Pivot for the finger joints of a prosthetic hand, two to a finger, 80 a year.

Measure from the finger's middle plane. Two side plates, each with a 4 mm reamed hole, lie from 5.2 to 6.7 mm on either side. Between them turns a 10 mm wide block or pair of plates, also reamed to 4 mm. A plastic sleeve covers the side plates out to 8.6 mm. It has a 5 mm hole at each end of the pin, and the pin must keep it from sliding off.

The joint swings about 90°, many times a day, with no lubrication to rely on and some damp. A knock on the fingertip loads the pin across with about 430 N, shared by both sides. The technician must be able to take the joint apart with hand tools, and nothing may stand out of the sleeve.

The pin has to be a bearing, a catch for the sleeve and a removable fastener within 17.2 mm. I make it a barrel pin: a head at one end and an M2.5 thread inside the other, closed by a button screw. The screw is bought with a nylon patch, so that the swinging joint doesn't work it loose. Stainless 303 resists damp and turns well.

The shank is 3.96 mm, to run in the 4 mm holes. It is 13.5 mm long, 0.1 mm more than the plates measure over all, so tightening the screw doesn't pinch the joint.

The head is 4.8 mm across and 1.4 mm high. It fills the sleeve's hole, holds the sleeve, and ends at 8.15 mm, under the surface.

The weakest section is where the thread hollows the shank. There half the knock gives 215 N / 7.4 mm² = 29 MPa in shear.

The head has a 1.5 mm hexagon socket, the size of the screw's own, so the technician needs one size of key.

The model, in build123d:

```python
"""Joint pin. A barrel pin: a head on one side of the finger, a screw on the other; one size of key fits both.
Z = 0 is under the head, 6.75 mm from the finger's middle plane, and Z points outward through the head."""

from build123d import *

RUN = 0.04  # off a turned pin that runs in a reamed hole
SHEET = 1.5  # thickness of each side plate
SCREW = 2.5
JOINT_PIN, JOINT_HEAD, JOINT_HEAD_HEIGHT = 4, 4.8, 1.4
CHEEK_IN = 5.2
CHEEK_OUT = CHEEK_IN + SHEET


def rod(diameter, z0, z1):
    return Solid.make_cylinder(diameter / 2, z1 - z0, Plane((0, 0, z0)))


FLIP = Rot(X=180)
JOINT_PIN_LENGTH, JOINT_PIN_THREAD, KEY, KEY_PILOT = 2 * CHEEK_OUT + 0.1, 7, 1.5, 2.2

with BuildPart() as pin:
    add(rod(JOINT_HEAD, 0, JOINT_HEAD_HEIGHT))
    chamfer(pin.edges().sort_by(Axis.Z)[-1], 0.5)
    add(rod(JOINT_PIN - RUN, -JOINT_PIN_LENGTH, 0))
    chamfer(pin.edges().sort_by(Axis.Z)[0], 0.3)
    with Locations(Pos(Z=-JOINT_PIN_LENGTH) * FLIP):
        add(rod(SCREW, -JOINT_PIN_THREAD, 0), mode=Mode.SUBTRACT)
        add(rod(2.05, -JOINT_PIN_THREAD - 1.5, 0), mode=Mode.SUBTRACT)
    with BuildSketch():
        RegularPolygon(KEY / 2, 6, major_radius=False)
    extrude(amount=JOINT_HEAD_HEIGHT, mode=Mode.SUBTRACT)
    add(rod(KEY, JOINT_HEAD_HEIGHT - KEY_PILOT, 0), mode=Mode.SUBTRACT)

result = pin.part
```
